- Fixed lower pivot for the closing spring of a circuit breaker. The spring stands outside the mechanism's two side plates.
- Datum: inner face of the left plate; lengths run to the right.
- Left plate: 4.76 thick, with a 12 hole. Right plate: from 204 to 208.8, with a 25 hole; it is fitted last, from the right. The bar also keeps the plates apart.
- Spring's foot: an eye 16 wide with a 20 bushed bore, centred at 290. It swings 6° either way at each charge and closing, and must come off for service.
- Thrust on the eye: 740 N released, 2,370 N charged, across the bar.
- The frame's wall stands at 362.
- 10,000 operations indoors, down to -5 °C. Yearly need: 1,000.

The spring pushes on an overhanging end, 83.6 beyond the middle of the right plate. That bends the bar there with 2,370 × 83.6 = 198 N m. At 24.94 across it makes 130 MPa, well within C45.

Between the plates I leave bright bar of 28.575 as it comes. Its shoulders set the 204. To the right nothing is thicker than the plate's hole, so that the plate slides on over the end: 24.94 through the plate, then a 19.94 journal for the eye. The journal's shoulder and a circlip groove leave the eye 0.25 of play at each side, and the circlip comes off for service.

On the left a spigot of 11.94 sits in the plate's hole and holds the 950 N with which the bar tries to tilt. It is 4.5 long, a little less than the plate, so an M8 bolt in the tapped end clamps the plate and carries no side load. Both ends are turned.

The part in build123d (millimetres):

```python
"""Anchor bar. The closing spring's guide swings on its end."""

from build123d import *

O = (0, 0)
PLAY = 0.06  # running fit, off the shaft
END_PLAY = 0.25
PITCHES = {3: 0.5, 4: 0.7, 5: 0.8, 6: 1, 8: 1.25, 10: 1.5, 12: 1.75, 16: 2, 20: 2.5}  # ISO 261, coarse
TAP_DRILL = {3: 2.5, 4: 3.3, 5: 4.2, 6: 5, 8: 6.8, 10: 8.5, 12: 10.2, 16: 14, 20: 17.5}
POINT, TAP_RUN_OUT = 0.3, 2  # a drill's point, in diameters; the plain hole under a blind thread, in pitches
CIRCLIPS = {18: (17, 1.3, 2.4, 3.9), 20: (19, 1.3, 2.6, 4), 30: (28.6, 1.6, 3.5, 5)}  # DIN 471: the groove's diameter and width, the ring's back and lugs
MECH_X = 48
MECH_IN = 204
MECH_L = MECH_X - MECH_IN / 2
BAR_THREAD = (8, 19)
BAR_SEAT, BAR_SPIGOT = 12, 4.5  # the loaded bars sit in reamed holes, so that their bolts only clamp
ANCHOR_BAR = 28.575
ANCHOR_D = 25
SPRING_PIN = 20
EYE_W = 16
CLOSING_X = 236


def outline(points, plane=Plane.XY):
    """A closed outline; a third number rounds that corner."""
    with BuildSketch(plane) as sketch:
        Polygon(*[p[:2] for p in points], align=None)
        for u, v, radius in (p for p in points if len(p) == 3):
            fillet(sketch.vertices().sort_by_distance((u, v, 0))[0], radius)
    return sketch.sketch


def section(points):
    """Half the section (radius, height) of a round piece."""
    return outline(points, Plane.XZ)


def steps(start, *lands, bore=0):
    """Half the section of a stepped piece; each land is (diameter, the height at which it ends)."""
    points = [(bore / 2, start)]
    for d, end in lands:
        points += [(d / 2, points[-1][1]), (d / 2, end)]
    return section(points + [(bore / 2, points[-1][1])])


def tapped_hole(d, deep):
    """A blind thread from z = 0 downward, with the tap drill's run-out and point."""
    core, floor = TAP_DRILL[d], -deep - TAP_RUN_OUT * PITCHES[d]
    with BuildPart() as hole:
        revolve(section([O, (d / 2, 0), (d / 2, -deep), (core / 2, -deep), (core / 2, floor), (0, floor - POINT * core)]))
    return hole.part


CUT = dict(mode=Mode.SUBTRACT)
BAR_END = tapped_hole(*BAR_THREAD)
ANCHOR_SEAT = [CLOSING_X - MECH_L + side * (EYE_W / 2 + END_PLAY) for side in (-1, 1)]

(start, end), (groove, wide), d = ANCHOR_SEAT, CIRCLIPS[SPRING_PIN][:2], SPRING_PIN - PLAY
with BuildPart() as part:
    revolve(steps(-BAR_SPIGOT, (BAR_SEAT - PLAY, 0), (ANCHOR_BAR, MECH_IN), (ANCHOR_D - PLAY, start), (d, end), (groove, end + wide), (d, end + 4.5)))
    chamfer([part.edges().sort_by(Axis.Z)[tip] for tip in (0, -1)], 0.5)
    with Locations((0, 0, -BAR_SPIGOT)):
        add(BAR_END, rotation=(180, 0, 0), **CUT)

result = part.part
```
